A clamping tool is built on an upright back plate, which has to stand on a horizontal stem flange. Design the piece between them. The datum is the stem's axis at the flange's top face, with y towards the back plate.

The flange is 6 mm thick, with four M5 clearance holes at x = ±43 mm, y = −30 and 12 mm, and screws from below. The back plate is 4 mm thick, and its inner face is at y = 20 mm. It has four M5 holes at x = ±24 mm, 18 and 31 mm up, with screws from behind. A plastic hood hangs over the piece: its underside is 16 mm up, apart from an opening at the back, 105 mm wide, 14.5 mm deep and open up to a height of 44 mm.

When the arm holds the tool level, the joint takes about 20 N m. It works in rain. One per robot, 60 a year.

Two faces at right angles, each with four screws, make this an angle. I mill it from a 6061 block: the faces come out square without welding, and 60 a year need no extrusion die. Anodising protects it outdoors.

The base is 10 mm thick, enough for full M5 threads and still 6 mm below the hood. The upright leg is 14 mm thick and 38 mm high, and fits the hood's opening. Its four threads are only 13 mm apart in height. With the plate prying about the leg's top edge, 20 N m pulls an upper or lower screw with at most 0.45 kN, which M5 carries easily.

The rear base threads run up into the foot of the upright leg. They stand at 43 mm from the centre and the leg's own at 24 mm, so the holes miss each other. The piece is 104 mm wide. A 56 × 30 mm window between the base screws saves about 45 g at the far end of the arm.

The model, in build123d:

```python
"""Tool foot."""

from build123d import *

class Sizes:
    def __init__(self, **named):
        self.__dict__.update(named)


DOWN = (Align.CENTER, Align.CENTER, Align.MAX)
PITCH = {3: 0.5, 4: 0.7, 5: 0.8, 6: 1.0, 8: 1.25, 10: 1.5}
HOOD_BACK = 20
TOOL_FOOT = Sizes(w=104, front=-40, base=10, web=14, high=38, window=(56, 30, 9), window_y=-14)
FOOT_BOLTS, WEB_BOLTS = [(x, y) for x in (-43, 43) for y in (-30, 12)], [(x, z) for x in (-24, 24) for z in (18, 31)]


def facing(origin, normal):
    """A place that looks along a normal."""
    return Location(Plane(origin, z_dir=normal))


def core_depth(thread, depth):
    return depth + 3 * PITCH[thread]


def holes(places, d, depth):
    with Locations(*places):
        Cylinder(d / 2, depth, align=DOWN, mode=Mode.SUBTRACT)


def blind_threads(places, thread, depth):
    holes(places, thread, depth)
    holes(places, thread - PITCH[thread], core_depth(thread, depth))


def from_behind(points, y=HOOD_BACK):
    return [facing((x, y, z), (0, 1, 0)) for x, z in points]


f = TOOL_FOOT
with BuildPart() as foot:
    with BuildSketch(Plane.YZ):
        Polygon((f.front, 0), (HOOD_BACK, 0), (HOOD_BACK, f.high), (HOOD_BACK - f.web, f.high), (HOOD_BACK - f.web, f.base), (f.front, f.base), align=None)
    extrude(amount=f.w / 2, both=True)
    with BuildSketch():  # lightening
        with Locations((0, f.window_y)):
            RectangleRounded(*f.window)
    extrude(amount=f.base, mode=Mode.SUBTRACT)
    blind_threads([facing((x, y, 0), (0, 0, -1)) for x, y in FOOT_BOLTS], 5, f.base + 2)
    holes(from_behind(WEB_BOLTS), 5, f.web)

result = foot.part
```
